- Upright that carries a leaning tray of interlayer sheets beside a palletizing robot.
- Datum: the top of the boom that it stands on.
- At the foot, two cheeks 60 mm apart hold it front and rear with one M10 bolt, 27 mm up, running front to rear.
- At the top, a fork 61 mm wide inside takes it left and right with two M10 bolts, 849 mm up and 28 mm apart front to rear. These two bolts alone keep the tray from tipping. The fork's sloping roof comes down to 886 mm over the post.
- Load: a 100 N push, front to rear, 1690 mm up. The tray weighs about 150 N and holds 150 N of sheets; their centres lie about 70 mm and up to 190 mm behind the post's middle.
- 200 a year. The bolts are drawn tight.

Cheeks and fork both ask for a body 60 mm square, and a stock S235 tube with 3 mm walls gives it with only a saw cut and holes. It is 871 mm long, which leaves 15 mm under the fork's roof.

The push bends the foot with 100 x 1.66 = 166 N m, and tray and sheets add 150 x 0.07 + 150 x 0.19 = 39 N m. At the foot bolt's hole, which cuts the two most stressed walls, these 205 N m make about 21 MPa, so wall thickness isn't the limit.

The top bolts work harder. Push and weight load them with 100 x 0.84 + 39 = 123 N m over only 28 mm, or 4400 N each, and each also bears 150 N of the weight itself. Spread over two 3 mm walls that is 4550 / 60 = 76 MPa of bearing pressure, which S235 carries easily. All holes are 11 mm. The open ends let spacer sleeves in, so that the bolts can be drawn tight without crushing the tube.

CAD program (build123d, mm):

```python
"""Holder post. z = 0 is the floor, and the boom's top, on which the post stands, is at z = 119; y runs to the rear."""

from functools import cache
from math import acos, sin, tan
from build123d import *

CLEAR = {3: 3.4, 4: 4.5, 5: 5.5, 6: 6.6, 8: 9, 10: 11, 12: 13.5}
TUBE_WALL = 3
POST = 60
POST_TOP = 990
TILT_Z = 968
TILT_BOLTS = (-14, 14)
BOOM_Z = (69, 119)
CHEEK_BOLTS = (94, 146)


def outline(*points):
    """A face from corners (x, y) or (x, y, radius)."""
    corners, runs = [Vector(p[0], p[1]) for p in points], []
    for k, (p, here) in enumerate(zip(points, corners)):
        if len(p) < 3 or not p[2]:
            runs.append((here, None, here))
            continue
        back, on = (corners[k - 1] - here).normalized(), (corners[(k + 1) % len(points)] - here).normalized()
        half = acos(back.dot(on)) / 2
        crown = here + (back + on).normalized() * p[2] * (1 / sin(half) - 1)
        runs.append((here + back * p[2] / tan(half), crown, here + on * p[2] / tan(half)))
    edges = []
    for (start, crown, end), (following, _, _) in zip(runs, runs[1:] + runs[:1]):
        if crown is not None:
            edges.append(Edge.make_three_point_arc(start, crown, end))
        if (following - end).length > 1e-6:
            edges.append(Edge.make_line(end, following))
    face = Face(Wire(edges))
    return face if face.normal_at().Z > 0 else -face


def rect(x0, x1, y0, y1, r=0):
    return outline((x0, y0, r), (x1, y0, r), (x1, y1, r), (x0, y1, r))


def disc(d, at=(0, 0)):
    return Face(Wire.make_circle(d / 2, Plane((*at, 0))))


ALONG = {"x": Plane.YZ, "y": Plane.XZ, "z": Plane.XY}


def pad(axis, start, end, *faces, mode=Mode.ADD):
    """Extrudes sketches along an axis. They are drawn in (y, z) for x, in (x, z) for y and in (x, y) for z."""
    way = Vector(*[float(axis == a) for a in "xyz"])
    extrude([Pos(way * start) * (ALONG[axis] * face) for face in faces], end - start, dir=way, mode=mode)


def pocket(axis, start, end, *faces):
    pad(axis, start, end, *faces, mode=Mode.SUBTRACT)


@cache
def make_post_tube():
    half, t = POST / 2, TUBE_WALL
    with BuildPart() as post:
        pad("z", BOOM_Z[1], POST_TOP, rect(-half, half, -half, half, 2 * t) - rect(t - half, half - t, t - half, half - t, t))
        pocket("x", -half, half, *[disc(CLEAR[10], (y, TILT_Z)) for y in TILT_BOLTS])
        pocket("y", -half, half, disc(CLEAR[10], (0, CHEEK_BOLTS[1])))
    return post.part


result = make_post_tube()
```
